In this servo the second gear's axis stands on a tower that rises from the gear deck. Its driven wheel must mesh low down, beside the tower, yet be fixed to its pinion above it. Heights from the deck:

- Tower 6.4 across, up to 4.6; a bush flange 5 across on top, up to 4.9.
- Pinion seat: 9 teeth, module 0.4, shift +0.45, turned down to 4.12 across, from 5.12 to 7.42.
- Driver: 12 teeth, module 0.3, 20 degrees, shift +0.8, tips 4.6, at 9.0 centres, teeth from 1.12 to 2.52. Ratio 4.
- On the driver's axis a wheel passes below 1.12, a pinion of radius 3.3 starts at 2.74, and a wheel of radius 7.42 starts at 7.74.
- Case wall 7.6 from our axis.

Torque is 0.39 N m at stall, speed 1,170 rpm, in grease. Make 5,000 a year.

The mesh lies at the foot of the tower and the seat above it, so the wheel becomes a bell with its teeth at the mouth.

Ratio and centres give 48 teeth with a shift of -0.8, 14.52 mm over the tips, which clears the case wall. The teeth are 1.1 mm wide, from 1.37 to 2.47 mm. That leaves 0.25 mm over the wheel below and 0.27 mm under the pinion above.

The skirt has a bore of 7 mm, 0.3 mm clear of the tower, and an outside of 8.8 mm. The crown is 2.3 mm thick and fills the whole seat. Its hole is broached to the pinion's own tooth form, so the teeth carry the torque and a 0.02 mm press holds the wheel on.

I make it from 16MnCr5, like any small steel gear under reversing load: turned with the mouth outward, broached, hobbed, case-hardened and ground. The skirt behind the teeth is smaller than their roots, which lets the hob run out.

CAD program (FreeCAD, mm):

```python
"""Second wheel. A bell with the teeth at its mouth. The origin lies in the mouth's face, 1.37 over the gear deck."""

import math
import FreeCAD as App
import Part
from FreeCAD import Vector

STAGE_2 = dict(module=0.3, pinion=12, wheel=48, centres=9, shift=0.8, tip_d=4.6, backlash=0.03)
STAGE_3 = dict(module=0.4, pinion=9, wheel=36, centres=9, shift=0.45, tip_d=4.7, backlash=0.03)
PRESSURE_ANGLE = 20
WHEEL_2_T = 1.1
STUB_2_D = 4.1
PILOT_2_D = 3.4
BELL_D, BELL_BORE, BELL_SKIRT, BELL_CROWN = 8.8, 7, 3.75, 2.3  # the second wheel turns over the deck's tower


def polar(radius, angle, z=0):
    return Vector(radius * math.cos(angle), radius * math.sin(angle), z)


def involute(angle):
    return math.tan(angle) - angle


def gear_of(stage, teeth, shift, tip_d=None):
    m = stage["module"]
    return dict(
        module=m,
        teeth=teeth,
        shift=shift,
        tip_d=tip_d or m * (teeth + 2 + 2 * shift),
        root_d=m * (teeth - 2.5 + 2 * shift),
        thinning=stage["backlash"] / 2,
    )


def pinion(stage):
    return gear_of(stage, stage["pinion"], stage["shift"], stage["tip_d"])


def wheel(stage):
    """The wheel takes the shift that the centres leave for it."""
    angle, teeth = math.radians(PRESSURE_ANGLE), stage["pinion"] + stage["wheel"]
    working = math.acos(stage["module"] * teeth / 2 * math.cos(angle) / stage["centres"])
    both = teeth * (involute(working) - involute(angle)) / (2 * math.tan(angle))
    return gear_of(stage, stage["wheel"], round(both - stage["shift"], 3))


def toothed(gear, z=0):
    """An involute outline with a tooth on +x."""
    module, teeth, shift, tip_d, root_d, thinning = gear.values()
    angle, pitch_r = math.radians(PRESSURE_ANGLE), module * teeth / 2
    base_r, root_r, tip_r = pitch_r * math.cos(angle), root_d / 2, tip_d / 2
    thickness = module * (math.pi / 2 + 2 * shift * math.tan(angle)) - thinning

    def half(r):
        return thickness / (2 * pitch_r) + involute(angle) - involute(math.acos(min(1, base_r / r)))

    def spline(points):
        curve = Part.BSplineCurve()
        curve.interpolate(points)
        return curve.toShape()

    flank = [root_r + (tip_r - root_r) * k / 5 for k in range(6)]
    step = 2 * math.pi / teeth
    edges = []
    for at in (k * step for k in range(teeth)):
        edges.append(spline([polar(r, at - half(r), z) for r in flank]))
        edges.append(Part.Arc(*[polar(tip_r, at + side * half(tip_r), z) for side in (-1, 0, 1)]).toShape())
        edges.append(spline([polar(r, at + half(r), z) for r in reversed(flank)]))
        turns = (half(root_r), step / 2, step - half(root_r))
        edges.append(Part.Arc(*[polar(root_r, at + turn, z) for turn in turns]).toShape())
    return Part.Face(Part.Wire(edges))


def stub_hole(stage, stub_d, z=0):
    """The toothed hole by which a wheel is pressed onto its pinion's stub."""
    return toothed(dict(pinion(stage), tip_d=stub_d), z)


gear = toothed(wheel(STAGE_2)).extrude(Vector(0, 0, WHEEL_2_T))
gear = gear.fuse(Part.makeCylinder(BELL_D / 2, BELL_SKIRT + BELL_CROWN)).removeSplitter()
gear = gear.cut(Part.makeCylinder(BELL_BORE / 2, BELL_SKIRT))
gear = gear.cut(Part.makeCylinder(PILOT_2_D / 2, BELL_SKIRT + BELL_CROWN))
gear = gear.cut(stub_hole(STAGE_3, STUB_2_D, BELL_SKIRT).extrude(Vector(0, 0, BELL_CROWN)))

result = gear.removeSplitter()
Part.show(result)
```
